- 8,000 a year, two for each bellows shaft coupling.
- Purpose: hold the thin cuff of a stainless bellows on an aluminium hub for good, so that friction alone carries 7.5 Nm in both directions.
- Datum: the hub's shoulder, 30.8 mm across, which must stop the ring.
- Hub spigot: 29.46 mm across, 4 mm long from the datum. It closes by about 0.017 mm in diameter for each 10 kN of total squeeze.
- Cuff on the spigot: 29.74 mm outside, 0.12 mm wall, 0.04 mm of play. It is straight for 4.0 mm from the datum, then bends inward; the bend must not be touched or creased.
- Room: 36 mm across.
- Assume a friction of 0.15 at the cuff. Dry air, -20 to 100 °C.
- One fitter does all the assembly, in batches.

Friction needs a lasting squeeze, and a ring closed past its yield point gives it in one stroke. S355 is ductile enough for that. The ring is turned from tube with 0.1 mm of play on the cuff, zinc plated, then swaged in place.

As swaged it is 33.6 mm outside and 3.8 mm wide, just short of the cuff's straight length. Its free bore would be 29.62 mm, against 29.70 mm over the squeezed cuff: 0.08 mm of interference. The section is 6.9 mm², so at yield it presses with 2π × 355 × 6.9 = 15.4 kN and holds 34 Nm. Heating to 100 °C and cooling to -20 °C takes about half of that, which still leaves twice the load. Samples must prove the grip.

Rounding the bore's edges to 0.3 mm keeps them from creasing the foil. The 0.8 mm outer bevels fit the groove of the swaging die.

The part in OpenSCAD (millimetres):

```openscad
// Crimp ring.

$fn = 96;

WALL = 0.12;
CUFF_BORE = 29.5;
PUSH_FIT = 0.04;  // the spigot's play in the cuff before swaging
SPIGOT_D = CUFF_BORE - PUSH_FIT;
RING_D = 33.6;
RING_W = 3.8;
RING_CHAMFER = 0.8;
RING_EDGE_R = 0.3;
GRIP = 0.08;  // interference left by swaging, in ring and spigot together; about half outlasts cooling from 100 to -20 C
RING_BORE = SPIGOT_D + 2 * WALL - GRIP;
outside = RING_D;
bore = RING_BORE;

function arc(x, y, r, from, to, steps = 16) = [
    for (i = [0 : steps])
        let (a = from + (to - from) * i / steps)
        [x + r * cos(a), y + r * sin(a)]
];

module ring() {
    edge_x = bore / 2 + RING_EDGE_R;

    rotate_extrude($fn = 360)
        polygon(concat(
            // The bore's edges are rounded, so that neither creases the cuff
            arc(edge_x, RING_EDGE_R, RING_EDGE_R, 180, 270),
            [
                [outside / 2 - RING_CHAMFER, 0],
                [outside / 2, RING_CHAMFER],
                [outside / 2, RING_W - RING_CHAMFER],
                [outside / 2 - RING_CHAMFER, RING_W]
            ],
            arc(edge_x, RING_W - RING_EDGE_R, RING_EDGE_R, 90, 180)
        ));
}

ring();
```
